Two upright steel plates stand on the same level tube with a 10 mm gap between their parallel faces, and this part must join them. From the tube's top, one plate is 15 mm thick, 61 mm high and runs on past the joint at both ends; the other is 124 mm wide at its foot and narrows to 108 mm at a height of 56 mm. A cylinder pushes and pulls the second plate along its own plane with 12.5 kN, 214 mm above the tube, and the first plate has to take that load. Both plates are S355 and the joint is permanent. The machine works in wet concrete, and 300 parts are needed a year.

The joint must carry a moment as well as a push. About the part's middle, 28 mm up, the moment is 12.5 kN x 186 mm = 2.33 kN m.

A plain 10 mm plate fills the gap. It is 160 mm long, which leaves 18 mm beyond each side of the narrower plate's foot for a fillet weld. At 56 mm high it stops 5 mm below the top of the 15 mm plate, so a weld fits there too.

Taken by the narrower plate's two side edges alone, about 116 mm apart, the moment puts 20 kN on each. With a 4 mm throat over 56 mm that is 90 MPa.

S355 matches both neighbours. The outline is laser cut with 2 mm corners, and the part is powder coated after welding.

The model, in build123d:

```python
"""Anchor packer, flat on z = 0; y is the height above the floor, and the tube's top is y = 151."""

from build123d import *

POCKET_TUBE = (140, 60, 4)
GUARD_Z = 91
POCKET_X = 259
POCKET_Z = GUARD_Z + POCKET_TUBE[1]  # top face
CHASSIS_Y = 143
CHASSIS_T = 15
RING_Y = 118
TRUNNION_REACH = CHASSIS_Y - RING_Y  # from the 15 mm plate's far face to the other plate's near face
PACKER_L = 160
PACKER_H = 56
PACKER_T = TRUNNION_REACH - CHASSIS_T


def drill(holes):
    """Cuts the holes in the part that is being built; a thread is plain at its major diameter."""
    for hole in holes:
        core = (hole.d - hole.pitch) / 2
        section = [(0, 0), (hole.d / 2, 0), (hole.d / 2, hole.depth), (0, hole.depth)]
        if hole.thread and hole.depth > hole.thread:
            section[2:] = [(hole.d / 2, hole.thread), (core, hole.thread), (core, hole.depth), (0, hole.depth + 0.6 * core)]
        if hole.sink:
            section[1:2] = [(hole.sink / 2, 0), (hole.d / 2, (hole.sink - hole.d) / 2)]
        frame = Plane(hole.at, z_dir=hole.along)
        revolve(frame * Plane.XZ.location * outline(section), Axis(hole.at, hole.along), mode=Mode.SUBTRACT)


def outline(corners):
    """A flat face through the corners (x, y); a third number rounds that corner."""
    face = Face(Wire.make_polygon([corner[:2] for corner in corners]))
    for x, y, radius in (corner for corner in corners if len(corner) == 3):
        face = face.fillet_2d(radius, [face.vertices().sort_by_distance((x, y, 0))[0]])
    return face if face.normal_at().Z > 0 else -face


def holes_at(places, d):
    """Round holes in the sketch that is being built."""
    with Locations(*places):
        Circle(d / 2, mode=Mode.SUBTRACT)


def oblong(x0, x1, y0, y1, radius=0):
    return [(x, y, radius) if radius else (x, y) for x, y in ((x0, y0), (x1, y0), (x1, y1), (x0, y1))]


corners = oblong(POCKET_X - PACKER_L / 2, POCKET_X + PACKER_L / 2, POCKET_Z, POCKET_Z + PACKER_H, 2)
thickness = PACKER_T
holes = ()
drillings = ()

with BuildPart() as part:
    with BuildSketch():
        add(outline(corners))
        for places, d in holes:
            holes_at(places, d)
    extrude(amount=thickness)
    drill(drillings)

result = part.part
```
